A slim tower rides on the end of a robot arm and lifts a sampling needle; it needs a cover on its front and both sides, light because the arm carries it. From the needle's centreline, the foot and cap blocks inside reach 22.4 mm to the left and 25.4 mm to the right; their sides and the back plate are 33.5 mm deep in all. Heights count from the foot's underside, and the cap's rim begins at 229 mm. M3 screws enter the front at height 5, 12 left and 14 right, and at height 225.5, 17 left and 20 right, and the left side at both heights, 11.5 mm behind the blocks' front. The needle's holder, 10 mm wide, comes out through the front and sweeps heights 14 to 161. Its fitting passes 2 mm in front of the blocks, above that sweep too. Production is 60 a year.

With 2 mm between the blocks and the moving fitting, the front must be thin. Sheet of 1.5 mm leaves 0.5 mm, and it is stiff enough once folded into a U of 51 x 35 mm, 229 mm high. In 5052 aluminium it weighs about 0.1 kg.

The inside clears the blocks by 0.1 mm a side, so they hold the U in shape. The back stays open, so once the needle is out the cover comes off forward with six M3 screws while the tower stays in place.

The slot for the holder is 12 mm wide, 1 mm clear on each side. It runs from height 10 to 165, 4 mm beyond the holder at both ends of its travel.

The outline, slot and holes are laser-cut in one go, and two bends finish the shape. Powder coating follows, with the inside masked: a coat of 0.06 to 0.1 mm there would take up the 0.1 mm to the blocks. Outside, it leaves the fitting about 0.4 mm.

The part in build123d (millimetres):

```python
"""Tower cover. The needle's centreline is at x = 0, the foot's underside at z = 48, and the blocks' front at y = -45.5, facing -y."""

from build123d import *

PX = (1, 0, 0)
PY = (0, 1, 0)
PZ = (0, 0, 1)
CLEAR = {2.5: 2.9, 3: 3.4, 4: 4.5, 5: 5.5, 10: 10.5}
SHEET, BEND_R = 1.5, 1.5  # thickness and inside bend radius
TOWER_X = (-24, 27)
TOWER_Y = (-47, -12)
TOWER_Z = (48, 277)
CORE_Y = (TOWER_Y[0] + SHEET, -17)
TOWER_BASE_TOP = 58
TOWER_SLOT_W, TOWER_SLOT_Z = 12, (TOWER_BASE_TOP, 213)
LOW_SCREW_Z, HIGH_SCREW_Z = 53, 273.5
LOW_SCREW_X, HIGH_SCREW_X, SIDE_SCREW_Y = (-12, 14), (-17, 20), -34


def on_x(x, points):
    return [(x, y, z) for y, z in points]


def on_y(y, points):
    return [(x, y, z) for x, z in points]


def facing(points, way):
    """Places whose -z points along the way that a drill or screw goes."""
    return [Location(Plane(p, z_dir=-Vector(way))) for p in points]


def turned(profile):
    """A solid of revolution about z from its half section."""
    return Solid.revolve(Face(Wire.make_polygon([(r, 0, z) for r, z in profile])), 360, Axis.Z)


def bore(points, way, steps):
    """Holes of the half section (radius, depth)."""
    with Locations(*facing(points, way)):
        add(turned([(0, 0), *((r, -depth) for r, depth in steps), *([(0, -steps[-1][1])] if steps[-1][0] else [])]), mode=Mode.SUBTRACT)


def drill(points, way, d, depth):
    bore(points, way, [(d / 2, 0), (d / 2, depth)])


def pad(u, v, r=0, mode=Mode.ADD):
    """A rectangle between limits, in a sketch."""
    with Locations((sum(u) / 2, sum(v) / 2)):
        if r:
            RectangleRounded(u[1] - u[0], v[1] - v[0], r, mode=mode)
        else:
            Rectangle(u[1] - u[0], v[1] - v[0], mode=mode)


def rounded(corners):
    """An outline through (u, v) or (u, v, radius), anticlockwise."""
    with BuildSketch() as outline:
        Polygon(*[c[:2] for c in corners], align=None)
        for u, v, r in (c for c in corners if len(c) == 3):
            fillet(outline.vertices().sort_by_distance((u, v, 0))[0], r)
    return outline.sketch


def folded(path, t=SHEET, radii=BEND_R):
    """The section of a bent sheet. The path is one face, the metal lies to its left, the radii are the inside ones."""
    points = [Vector(p) for p in path]
    ways = [(b - a).normalized() for a, b in zip(points, points[1:])]
    left = [Vector(-w.Y, w.X) for w in ways]
    radii = radii if isinstance(radii, tuple) else (radii,) * (len(path) - 2)
    face, back = [path[0]], [tuple(points[0] + left[0] * t)[:2]]
    for k, r in enumerate(radii):
        convex = ways[k].cross(ways[k + 1]).Z > 0
        corner = points[k + 1] + (left[k] + left[k + 1]) * (t / (1 + left[k].dot(left[k + 1])))
        face.append((*path[k + 1], r + t * convex))
        back.append((corner.X, corner.Y, r + t * (not convex)))
    return rounded([*face, path[-1], tuple(points[-1] + left[-1] * t)[:2], *back[::-1]])


def along_y(section, y, mode=Mode.ADD):
    """Extrudes an (x, z) section between two y."""
    extrude(Plane.XZ.offset(-y[0]) * section, y[1] - y[0], PY, mode=mode)


def along_z(section, z, mode=Mode.ADD):
    extrude(Plane.XY.offset(z[0]) * section, z[1] - z[0], PZ, mode=mode)


def oblong(u, v, r):
    """A rectangle between limits with round corners."""
    with BuildSketch() as outline:
        pad(u, v, r)
    return outline.sketch


TOWER_FRONT_SCREWS = [(x, LOW_SCREW_Z) for x in LOW_SCREW_X] + [(x, HIGH_SCREW_Z) for x in HIGH_SCREW_X]
TOWER_SIDE_SCREWS = [(SIDE_SCREW_Y, z) for z in (LOW_SCREW_Z, HIGH_SCREW_Z)]

with BuildPart() as cover:
    along_z(folded([(TOWER_X[0], TOWER_Y[1]), (TOWER_X[0], TOWER_Y[0]), (TOWER_X[1], TOWER_Y[0]), (TOWER_X[1], TOWER_Y[1])]), TOWER_Z)
    along_y(oblong((-TOWER_SLOT_W / 2, TOWER_SLOT_W / 2), TOWER_SLOT_Z, 5), (TOWER_Y[0], CORE_Y[0]), Mode.SUBTRACT)
    drill(on_y(TOWER_Y[0], TOWER_FRONT_SCREWS), PY, CLEAR[3], SHEET)
    drill(on_x(TOWER_X[0], TOWER_SIDE_SCREWS), PX, CLEAR[3], SHEET)

result = cover.part
```
